This part carries the driven end of a ball screw and is one of the carriage's two hard stops. Measure from the base's milled seat (z = 0), the face the carriage strikes (x = 0) and the centreline (y = 0).

- Base: a channel 29 wide, with walls up to z = 11.5. M3 screws go into tapped strips under the seat at x = 13.5 and 27.5, y = ±10. Two 3 mm dowels stand 4 mm proud at (4, −5) and (28, 5).
- Screw: axis at z = 29. Its 10 × 22 × 6 bearing lies flush with x = 0; the inner ring is 13.8 across, and an 8 mm shaft goes on toward +x.
- A 20 mm coupling turns on that axis from x = 15.
- Load plates pass at z = 44.5; a motor plate stands at x = 43.

The bearing pushes toward +x with up to 950 N, and the carriage's blows act the same way. We build 1,200 a year.

All the heavy forces push toward +x, so the foot extends that way and its far end is pressed down by them. They lift the end under the upright, where the nearer two screws hold it with at most 950 × 29 / 18.5 / 2 = 745 N each, which an M3 bears easily. Upright and foot are one piece of 6061-T6, milled from solid, with no joint between them to slip.

The upright is 9 mm thick: a 6 mm bearing seat and a 3 mm lip, with a 14.5 mm hole that clears the inner ring. Where it meets the foot, the bending stress is 950 × 19 / (28.2 × 9² / 6) = 47 N/mm², which is low for this alloy.

The foot reaches 23 mm past the upright and is 10 mm thick, which leaves 9 mm under the coupling. It is 28.2 mm wide, 0.4 mm clear of each channel wall, so the dowels alone locate it. Above the walls the upright widens to 42 mm to meet the carriage, with a 0.4 mm gap beneath.

The foot is machined first, and the seat is bored from it while the block is still stiff. Black anodising is masked at the fits.

The model, in build123d:

```python
"""Support. Here z counts from the base's underside, so the milled seat lies at z = 12."""

from build123d import *

WIDTH = 42                      # base, support and carriage
TOP_Z = 55.5                    # top of the support
AXIS_Z = 41
EDGE = 0.3                      # broken edges and hole mouths
LEAD_IN = 0.5                   # mouths of seats
M3_CLEAR = 3.4
M3_SINK = 6
DOWEL_D = 3
DOWEL_FREE = DOWEL_D + 0.02
DOWEL_CORE, DOWEL_REAM, DOWEL_DRILL = 2.8, 4.5, 5.2
FOOT_DOWELS = [(4, -5), (28, 5)]            # they take the thrust and the blows on the stop
BASE_H = 23.5
CHANNEL_W, FLOOR_Z = 29, 12                 # the base's milled seat, under the support
SLOT_Y = 10
BEARING_D = 22
BEARING_W = 6
SEAT_D = BEARING_D              # H7: the outer ring slides in, up to a lip
SUPPORT_T, SUPPORT_HOLE, SUPPORT_R = 9, 14.5, 2
FOOT_L, FOOT_T, FOOT_W = 23, 10, CHANNEL_W - 0.8
FOOT_SCREWS_X, FOOT_SINK = (13.5, 27.5), 4.5
SHOULDER_Z = BASE_H + 0.4       # the upright clears the base's walls
FOOT_SCREWS = [(x, y) for x in FOOT_SCREWS_X for y in (-SLOT_Y, SLOT_Y)]


def facing(x, way, points):
    """Places (y, z) on the face at x that looks along way (+1 or -1)."""
    return [Plane((x, y, z), z_dir=(way, 0, 0)) for y, z in points]


def hole(*steps, mouth=EDGE, point=False):
    """The room of a stepped hole under z = 0: (diameter, depth) from the mouth down, with a drill's point or a flat floor."""
    radius = steps[0][0] / 2
    outline, top = [(0, 0), (radius + mouth, 0)], mouth
    for d, depth in steps:
        outline += [(d / 2, -top), (d / 2, -depth)]
        top = depth
    outline.append((0, -top - point * 0.182 * steps[-1][0]))
    with BuildPart() as room:
        with BuildSketch(Plane.XZ):
            Polygon(*dict.fromkeys(outline), align=None)
        revolve(axis=Axis.Z)
    return room.part


def dowel_hole(d):
    return hole((d, DOWEL_REAM), (DOWEL_CORE, DOWEL_DRILL), point=True)


with BuildPart() as support:
    with BuildSketch(Plane.YZ) as upright:
        with Locations((0, SHOULDER_Z)):
            Rectangle(WIDTH, TOP_Z - SHOULDER_Z, align=(Align.CENTER, Align.MIN))
        fillet(upright.vertices().group_by(Axis.Y)[-1], SUPPORT_R)
        with Locations((0, FLOOR_Z)):
            Rectangle(FOOT_W, SHOULDER_Z - FLOOR_Z, align=(Align.CENTER, Align.MIN))
    extrude(amount=SUPPORT_T)
    with Locations((SUPPORT_T, 0, FLOOR_Z)):
        Box(FOOT_L, FOOT_W, FOOT_T, align=(Align.MIN, Align.CENTER, Align.MIN))
    chamfer(support.faces().sort_by(Axis.Z)[0].edges().filter_by(Axis.X), LEAD_IN)
    with Locations(*facing(0, -1, [(0, AXIS_Z)])):      # seat of a 7900 bearing
        add(hole((SEAT_D, BEARING_W), (SUPPORT_HOLE, SUPPORT_T), mouth=LEAD_IN), mode=Mode.SUBTRACT)
    with Locations(*[(x, y, FLOOR_Z + FOOT_T) for x, y in FOOT_SCREWS]):
        CounterBoreHole(M3_CLEAR / 2, M3_SINK / 2, FOOT_SINK)
    with Locations(*[Plane((x, y, FLOOR_Z), z_dir=(0, 0, -1)) for x, y in FOOT_DOWELS]):
        add(dowel_hole(DOWEL_FREE), mode=Mode.SUBTRACT)

result = support.part
```
